The back of an indexer's housing needs closing against coolant and chips. The housing also lies on this back face on a machine table, and the cover comes off whenever the divisions are changed.

Sizes are about the spindle's axis, with depths from the housing's back face:
- Recess 344 mm across and 9 mm deep; its floor is a flat ring from 300 mm outward.
- Six M6 threads in that floor, on 324 mm.
- A spindle tail, 150 mm across, turns in the middle.
- A rubber lip on the tail runs against the cover's inner face, at about 163 mm diameter.
- Screw heads turn 1 mm inside the level of the recess floor, so nothing may project inward.
- Nothing may stand out past the back face.
- There is no room at the edge for a lever or fingers.
- 150 a year.

I cut the disc from S235 plate by laser and face the inside, because a rubber lip and a static seal both need a smooth, flat surface there. At 8 mm thick it lies 1 mm below the back face, so the housing rests on its own flange.

The disc is 343 mm across, 0.5 mm clear all round, and its 152 mm bore leaves 1 mm round the tail. An O-ring of 3 mm cord lies in a groove 2.3 mm deep, squeezed 23 percent, just inside the screw circle. Under the groove 5.7 mm of plate remains.

Six countersunk screws stay below the outer face. To lift the cover out of its close recess, two M6 threads on the same circle take two of the cover's own screws, which then push against the recess floor.

The model, in FreeCAD:

```python
"""Rear cover: z = 0 is its outer face, 1 mm inside the housing's back face; its inner face is at z = -8."""

import FreeCAD as App
import Part
from FreeCAD import Vector

COVER_D = 344
COVER_T = 8
COVER_CIRCLE = 324
COVER_BORE = 152
COVER_SINK_D = 14
CORD = 3
GLAND_W = 4
STATIC_DEPTH = 2.3
COVER_SEAL_D = 305
DOWN = Vector(0, 0, -1)


def ring_of(circle, count, start=0):
    """Places on a bolt circle."""
    return [
        App.Rotation(Vector(0, 0, 1), start + 360 / count * k).multVec(Vector(circle / 2, 0, 0))
        for k in range(count)
    ]


def turned(*section):
    """A solid of revolution from its half section, (r, z)."""
    points = [Vector(r, 0, z) for r, z in section]
    face = Part.Face(Part.makePolygon(points + points[:1]))
    return face.revolve(Vector(0, 0, 0), Vector(0, 0, 1), 360)


def bore(d, depth, place=Vector(0, 0, 0)):
    return Part.makeCylinder(d / 2, depth, place, DOWN)


JACKING_HOLES = ring_of(COVER_CIRCLE, 2, 90)  # two of the rear cover's own screws lift it out by these


def cover_groove():
    r = (COVER_SEAL_D + CORD) / 2
    return [(r + side * GLAND_W / 2, depth - COVER_T) for side, depth in ((-1, -1), (-1, STATIC_DEPTH), (1, STATIC_DEPTH), (1, -1))]


part = Part.makeCylinder(COVER_D / 2 - 0.5, COVER_T, Vector(0, 0, -COVER_T))
part = part.cut(bore(COVER_BORE, COVER_T))
part = part.cut(turned(*cover_groove()))
for place in ring_of(COVER_CIRCLE, 6):
    part = part.cut(bore(6.6, COVER_T, place))
    # 90 degree countersink: as deep to its point as its radius
    part = part.cut(Part.makeCone(COVER_SINK_D / 2, 0, COVER_SINK_D / 2, place, DOWN))
for place in JACKING_HOLES:
    part = part.cut(bore(6, COVER_T, place))

result = part.removeSplitter()
Part.show(result)
```
